In a clamp for rolls, an air cylinder pulls a crosshead with up to 11.3 kN, and four of these parts pass the pull on to the tails of two jaws, two to a jaw. Each runs from a 16 mm pin in the crosshead to a 16 mm pin in a tail. With the jaws on the roll, the two pins are 33.2 mm apart along the pull and 50 mm across it.

At the tail there are 8.5 mm between a spacer and the jaw's plate. The crosshead's other pin is 44 mm away and carries its own pair, which must not touch these.

The joints swing at every grip, in paper dust, and nobody will grease them. We make 480 a year.

The pins' distance is √(33.2² + 50²) = 60 mm. A quarter of the pull reaches each link, and the slant raises it to 2,830 × 60 / 33.2 = 5.1 kN, as a push.

Without grease the eyes need dry bushes. Composite ones, 16 × 18 × 8 mm, carry 5,100 / (16 × 8) = 40 MPa, and the holes are reamed to 18 mm for them. A thickness of 8 mm matches the bushes and leaves 0.5 mm of play beside the jaw.

The link is 30 mm wide with round ends. That leaves 6 mm of steel round each bush, 21 MPa in the shank, and 14 mm between neighbouring eyes on the crosshead. It is the same from either side and either end, so it cannot be fitted wrongly. S355 plate is laser-cut, then reamed.

The model, in build123d:

```python
"""Link."""

from types import SimpleNamespace as Sizes
from build123d import *

JAW_T = 8
LINK_L = 60
LINK_R = 15
LINK_BUSH = Sizes(d=16, od=18, l=8, flange=0)


def holes(points, d):
    """Holes along z, right through."""
    with Locations(*points):
        Cylinder(d / 2, 600, mode=Mode.SUBTRACT)


LINK_EYES = [(0, 0), (LINK_L, 0)]

with BuildPart() as link:
    with BuildSketch(), Locations((LINK_L / 2, 0)):
        SlotCenterToCenter(LINK_L, 2 * LINK_R)
    extrude(amount=JAW_T)
    holes(LINK_EYES, LINK_BUSH.od)

result = link.part
```
